Four M12 cap screws hold part of an A356-T6 aluminium arm to a reducer, each with 60 kN of preload. Their heads are 18 mm across and 12 mm high. Straight on the casting they would sink in, so something has to spread the load to an average below 170 MPa.

The screws stand in a pocket 17 mm deep, and no head may stick out of it. From the reducer's axis, three screws are at 72 mm radius, at −17°, 0° and 17°, and one is at 49 mm and 0°. The pocket's outline runs round three 13 mm radii, centred at 73.5 mm and ±17° and at 49 mm and 0°. The casting's holes are 13.5 mm. Each robot has three such pockets, which makes 1,200 a year.

Under a bare head the ring of contact is π/4 × (18² − 13.5²) = 111 mm², so 60 kN would press with 540 MPa. Four separate washers would need more width than the pocket has between the screws. One plate under all four heads uses the whole floor.

It follows the pocket's outline with 0.5 mm of play all round, so it drops in without fitting. Less its four 13.5 mm holes, it bears on about 1,670 mm². The average pressure is 240,000/1,670 = 144 MPa, below the limit.

The material is S355, 4 mm thick. With the 12 mm head it fills 16 of the pocket's 17 mm, so a thicker plate than 5 mm would push the heads out. Laser cutting gives the outline and holes in one step. The edges are tumbled, and the plate is blackened.

The model, in CadQuery:

```python
"""J2 clamp plate. The origin is on the reducer's axis, and the brief's 0° lies 6° from x toward y."""

import math
import cadquery as cq

CLEAR = {3: 3.4, 4: 4.5, 5: 5.5, 6: 6.6, 8: 9, 10: 11, 12: 13.5, 16: 17.5}


def polar(radius, angle):
    return radius * math.cos(math.radians(angle)), radius * math.sin(math.radians(angle))


J2_BOLT_SPOTS = [(72, -17), (72, 0), (72, 17), (49, 0)]
J2_BOLT_TURN = 6
J2_BOLT = 12
POCKET_R = 13
CLAMP_T = 4
CLAMP_PLAY = 0.5


def bolt_pocket(spots, first):
    """The corner centres of the pocket that sinks the heads of the output bolts."""
    corners = [spots[0], spots[-2], spots[-1]]
    return [polar(radius + (1.5 if angle else 0), first + angle) for radius, angle in corners]


spots = J2_BOLT_SPOTS
first = J2_BOLT_TURN
bolts = [polar(radius, first + angle) for radius, angle in spots]

plate = (
    cq.Workplane("XY")
    .polyline(bolt_pocket(spots, first))
    .close()
    .offset2D(POCKET_R - CLAMP_PLAY, "arc")
    .extrude(CLAMP_T)
    .pushPoints(bolts)
    .circle(CLEAR[J2_BOLT] / 2)
    .cutThruAll()
)

result = plate
```
